- Leads water from a trailing hose to a swivel on top of a cleaning robot, and holds the hose away from the machine.
- Datum: the swivel's vertical axis, at the rod's height.
- Swivel head: 35 mm across, with a cross socket, bored to suit, that ends 9 mm past the axis. Water leaves downward on the axis; an M5 screw comes in from above there.
- Outer end: G1/4 female coupling, 12 mm deep and 48 long, with a strainer inside.
- The robot's furthest corner is about 700 mm away; the hose must hang outside it at any angle.
- 400 mm out, a fitting stands 31 mm below the rod's axis and must not be touched. Under load the swivel's seat gives 6 mm there.
- Hose pull 50 N down at the coupling; water at 6 bar.
- 300 a year, outdoors.

The rod is a cantilever that carries water, so a tube does both jobs. At 825 mm long it puts the coupling 806 to 854 mm from the axis, past the furthest corner.

I choose 16 mm 6061 with an 8 mm bore. At the head's face 50 N x 836 mm / 373 mm³ = 112 MPa, under half of yield. It sags 12 mm over the fitting, and the seat's 6 mm still leave about 5. A 14 mm tube would sag 22 mm and touch.

Most of it stays as drawn; only the ends are turned. The inner end is plain, 0.05 mm under size over 26.5 mm, for bonding into the socket, so no thread notches the most loaded place. A 6 mm cross hole on the swivel's axis lets the water out below and the locking screw in above. The outer end has 10 mm of G1/4 thread with a relief groove, where the moment is small.

The part in CadQuery (millimetres):

```python
"""Hose rod. Its inner end lies at z = 0 and it runs outward along z; the swivel's axis crosses it at z = 9, along y."""

import cadquery as cq

LEAD_IN = 0.5                         # chamfer on shaft ends and bores
G14 = 13.16
ROTOR_D = 35
ROD_D, ROD_L = 16, 825
ROD_BORE, ROD_ROOT, ROD_PLAY, ROD_PORT = 8, 9, 0.05, 6      # its plain end is bonded in a reamed socket and reaches 9 past the axis; the head's screw enters its port
ROD_THREAD_L = 10
RELIEF_W = 2                          # groove behind a thread
RELIEF_D = G14 - 1.8

socket_r = (ROD_D - ROD_PLAY) / 2
socket_end = ROD_ROOT + ROTOR_D / 2
shoulder = ROD_L - ROD_THREAD_L

# (radius, z) up the outside and back down the bore
profile = [
    (socket_r - LEAD_IN, 0),
    (socket_r, LEAD_IN),
    (socket_r, socket_end),
    (ROD_D / 2, socket_end + 2),      # a 2 mm taper between two nearly equal steps
    (ROD_D / 2, shoulder - LEAD_IN),
    (ROD_D / 2 - LEAD_IN, shoulder),
    (RELIEF_D / 2, shoulder),
    (RELIEF_D / 2, shoulder + RELIEF_W),
    (G14 / 2, shoulder + RELIEF_W),
    (G14 / 2, ROD_L - LEAD_IN),
    (G14 / 2 - LEAD_IN, ROD_L),
    (ROD_BORE / 2 + LEAD_IN, ROD_L),
    (ROD_BORE / 2, ROD_L - LEAD_IN),
    (ROD_BORE / 2, LEAD_IN),
    (ROD_BORE / 2 + LEAD_IN, 0),
]

rod = cq.Workplane("XZ").polyline(profile).close().revolve(360, (0, 0), (0, 1))

# port across the rod, on the swivel's axis
port = (
    cq.Workplane("XZ", origin=(0, 0, ROD_ROOT))
    .circle(ROD_PORT / 2)
    .extrude(ROD_D, both=True)
)

result = rod.cut(port)
```
